We want a contact for the negative end of one AAA cell in a toy, 200,000 a year. It carries a coil spring to the cell and brings the current, 0.7 A at most, to a soldered 0.8 mm wire above the bay.

Datum: y = 0 on the cell's axis, z up from the toy's floor, x = 0 on the inner face of the bay's end wall, with the cell toward -x. The cell's axis is at z = 31.8, in a trough 10.9 wide. The end wall is 1.2 thick and its lower edge is at z = 28.5. Over the last 0.9 above that edge it is a lug that tapers to about 1.0, so that a clip can start on it. A slot 3.2 wide leads up through the bay's roof, which ends at z = 38.4.

The spring is 3.5 across, of 0.35 mm wire, and its last coil must be fixed to the contact. A rib of the bay's cover stands at z = 27.7. The contact goes on from below by hand, and has to stay put while the cover is off.

Stamped strip gives plate, clip and solder tag in one piece. I take brass C260, 0.3 thick and nickel-plated, because it springs, solders and resists a leaking cell better than bare steel.

The plate is 7.6 wide and lies flat on the wall. At the cell's axis it has a 3.46 mm hole, whose rim is closed over the spring's last coil.

Below, a tongue 3 wide folds round the wall's edge. At the fold its gap is 0.08 less than the wall. With parallel legs that would be too little: a bent gap varies by about 0.1, so some contacts would drop out while the cover is off. So the outer leg is bent 4° further in, and is drawn as it stands before it goes on. Over its straight 1.8 mm that adds 0.13, and its tip grips the wall by 0.2. The tongue's bottom is at z = 27.9, just 0.2 over the cover's rib, which backs it up in use.

Above, a tag 2.6 wide passes through the slot to z = 41.8. That puts its 1.5 mm hole 2 mm over the roof, where an iron can reach it. Beside the hole 1.1 × 0.3 mm of brass is left, and 0.7 A there is 2 A/mm², which hardly warms it.

CAD program (CadQuery, mm):

```python
"""Minus contact."""

import math
import cadquery as cq

CELL_Z = 31.8
BAY_END_Z = 28.5
BAY_END_WALL = 1.2
STRIP, STRIP_BEND_R, CLIP_GRIP, CLIP_TOP_Z = 0.3, 0.3, 0.08, 30.3
CLIP_FREE = 4  # the clip's outer leg is bent so many degrees further in, and its tip grips the wall by 0.2
PLATE_WIDE = 7.6
PLATE_TOP_Z = 35.4
CLIP_WIDE = 3
TAG_WIDE, TAG_TOP_Z, TAG_HOLE_D, TAG_HOLE_Z = 2.6, 41.8, 1.5, 40.4
SPRING_D = 3.5


def tan(degrees):
    return math.tan(math.radians(degrees))


def clip():
    """The foot of a contact, a spring clip round the bay's end wall, whose tapered lug leads it on. x = 0 is the wall's inner face, and the cell lies toward -x."""
    gap, r = BAY_END_WALL - CLIP_GRIP, STRIP_BEND_R
    outer_r = r + STRIP
    lean = (CLIP_TOP_Z - BAY_END_Z) * tan(CLIP_FREE)
    k = math.sqrt(0.5)
    return (
        cq.Workplane("XZ")
        .moveTo(0, CLIP_TOP_Z)
        .lineTo(0, BAY_END_Z)
        .threePointArc((r - k * r, BAY_END_Z - k * r), (r, BAY_END_Z - r))
        .lineTo(gap - r, BAY_END_Z - r)
        .threePointArc((gap - r + k * r, BAY_END_Z - k * r), (gap, BAY_END_Z))
        .lineTo(gap - lean, CLIP_TOP_Z)
        .lineTo(gap + STRIP - lean, CLIP_TOP_Z)
        .lineTo(gap + STRIP, BAY_END_Z)
        .threePointArc((gap - r + k * outer_r, BAY_END_Z - k * outer_r), (gap - r, BAY_END_Z - outer_r))
        .lineTo(r, BAY_END_Z - outer_r)
        .threePointArc((r - k * outer_r, BAY_END_Z - k * outer_r), (-STRIP, BAY_END_Z))
        .lineTo(-STRIP, CLIP_TOP_Z)
        .close()
        .extrude(CLIP_WIDE / 2, both=True)
    )


PLATE_LOW_Z = BAY_END_Z + 0.4
CONTACT_PLATE = [(CLIP_WIDE / 2, PLATE_LOW_Z), (PLATE_WIDE / 2, PLATE_LOW_Z), (PLATE_WIDE / 2, PLATE_TOP_Z), (TAG_WIDE / 2, PLATE_TOP_Z), (TAG_WIDE / 2, TAG_TOP_Z)]
TAG_HOLE, SPRING_SEAT = (TAG_HOLE_Z, TAG_HOLE_D), (CELL_Z, SPRING_D - 0.04)  # z, diameter

part = (
    cq.Workplane("YZ")
    .polyline(CONTACT_PLATE + [(-y, z) for y, z in CONTACT_PLATE[::-1]])
    .close()
    .extrude(-STRIP)
    .union(clip())
)
for z, d in (TAG_HOLE, SPRING_SEAT):
    part = part.cut(cq.Workplane("YZ", origin=(0.1, 0, z)).circle(d / 2).extrude(-1.1))

result = part
```
